On the travelling arm of a pipetting instrument, a needle pair is lifted 40 mm by a small stepper. This upright holds its guide rail, motor, end stop and sensor board on the arm. The lift pushes with 9 N at most, 22 mm ahead of the upright's front face. 150 a year.

x from the arm's centre line, heights from the arm plate's top:
- Arm plate, 54 mm wide: M3 screws from below at x = -22 and 5.
- Rail, 9 mm wide and 70 long, on the front: M3 at x = -13, heights 6, 26, 46 and 66. Its screws reach 5 mm in.
- Motor behind: axis at x = 11, height 22; pilot 22 mm; M2.5 × 8 screws from the front on a 23 mm square, into threads 2.5 mm deep.
- The raised carriage, x = -23 to -3, must be stopped at height 73, less half a 3 mm pin.
- Sensor board on 3 mm spacers, underside at height 82; M3 screws at x = -5 and 20.

Nine newtons at 22 mm make only 0.2 N m, so the screws set the thickness, not the load. At 6 mm, the M2.5 × 8 motor screws reach 2 mm into their 2.5 mm threads, and the rail's screws stay inside the plate. An M3 thread in the edge still has 1.5 mm of metal on each side.

The mast is a flat aluminium plate, 53 mm wide and 79 mm high, milled from a block. Rail and motor are fixed to the same piece, so the spacing of their holes depends on one set-up and not on a stack of brackets. The rail's own holes are 3.5 mm, which lets it shift 0.25 mm either way on its M3 screws: before they are tightened, its side is set parallel to the plate's left edge, 9 mm in.

The motor's pilot sits in a 22.05 mm bore. The rail's four holes are threaded right through.

A reamed hole at x = -20.5, height 73, grips a 3 mm pin that stops the carriage. Both edges are tapped in a jig: two threads below for the arm plate, two above for the board.

The part in CadQuery (millimetres):

```python
"""Mast, drawn where it stands in the instrument: the arm plate's top is at z = 186, and the mast's front face at y = 209 looks to -y."""

import cadquery as cq

SIDES = (-1, 1)
PITCH = {2: 0.4, 2.5: 0.45, 3: 0.5, 4: 0.7, 5: 0.8, 6: 1, 8: 1.25}  # ISO metric coarse
CLEAR = {2: 2.4, 2.5: 2.9, 3: 3.4, 4: 4.5, 5: 5.5, 6: 6.6, 8: 9}  # ISO 273 medium
DOWEL_FIT = 0.02
BEAM_Z = 202
X_RAIL = dict(w=15, h=10, pitch=40, sink=4.5, top=16, gap=4, wide=32, long=58.8, block=43.4, bx=25, by=25, deep=4)  # miniature rail 15, long carriage MGN15H
ARM_HALF = 27
MAST_Y, MAST_T, MAST_TOP = 209, 6, 265
Z_RAIL = dict(w=9, h=6.5, pitch=20, sink=3.5, top=10, gap=2, wide=20, long=28.9, block=18.9, bx=10, by=15, deep=3)  # miniature rail 9
Z_RAIL_X = -13
Z_RAIL_MID = 222
SLIDE_Z = 243
PINION_X = 11
PINION_Z = 208


def tap(body, plane, points, d, depth):
    """A blind thread over its deeper core hole."""
    seat = cq.Workplane(plane)
    body = body.copyWorkplane(seat).pushPoints(points).hole(d, depth)
    return body.copyWorkplane(seat).pushPoints(points).hole(d - PITCH[d], depth + 2 * PITCH[d])


ABOVE = (0, 0, 1)
BELOW = (0, 0, -1)
ARM_TOP = BEAM_Z - X_RAIL["top"]
MAST_SEATS = [(x, 0) for x in (-22, 5)]
Z_RAIL_SEATS = [(Z_RAIL_X, Z_RAIL_MID + (k - 1.5) * Z_RAIL["pitch"]) for k in range(4)]
Z_MOTOR_SEATS = [(PINION_X + i * 11.5, PINION_Z + j * 11.5) for i in SIDES for j in SIDES]
Z_STOP = (Z_RAIL_X - 7.5, SLIDE_Z + Z_RAIL["long"] / 2 + 1.5)
Z_BOARD_SEATS = [(x, 0) for x in (-5, 20)]

half = ARM_HALF - 0.5
mast = (
    cq.Workplane("XZ", origin=(0, MAST_Y, 0))
    .moveTo(0, (ARM_TOP + MAST_TOP) / 2)
    .rect(2 * half, MAST_TOP - ARM_TOP)
    .extrude(-MAST_T)
    .edges("|Y")
    .fillet(1)
    .pushPoints([(PINION_X, PINION_Z)])
    .hole(22.05)  # NEMA 11 pilot
    .pushPoints(Z_MOTOR_SEATS)
    .hole(CLEAR[2.5])
    .pushPoints(Z_RAIL_SEATS)
    .hole(3)
    .pushPoints([Z_STOP])
    .hole(3 - DOWEL_FIT)
)

foot = cq.Plane(origin=(0, MAST_Y + MAST_T / 2, ARM_TOP), xDir=(1, 0, 0), normal=BELOW)
head = cq.Plane(origin=(0, MAST_Y + MAST_T / 2, MAST_TOP), xDir=(1, 0, 0), normal=ABOVE)
mast = tap(mast, foot, MAST_SEATS, 3, 6)
mast = tap(mast, head, Z_BOARD_SEATS, 3, 6.5)

result = mast
```
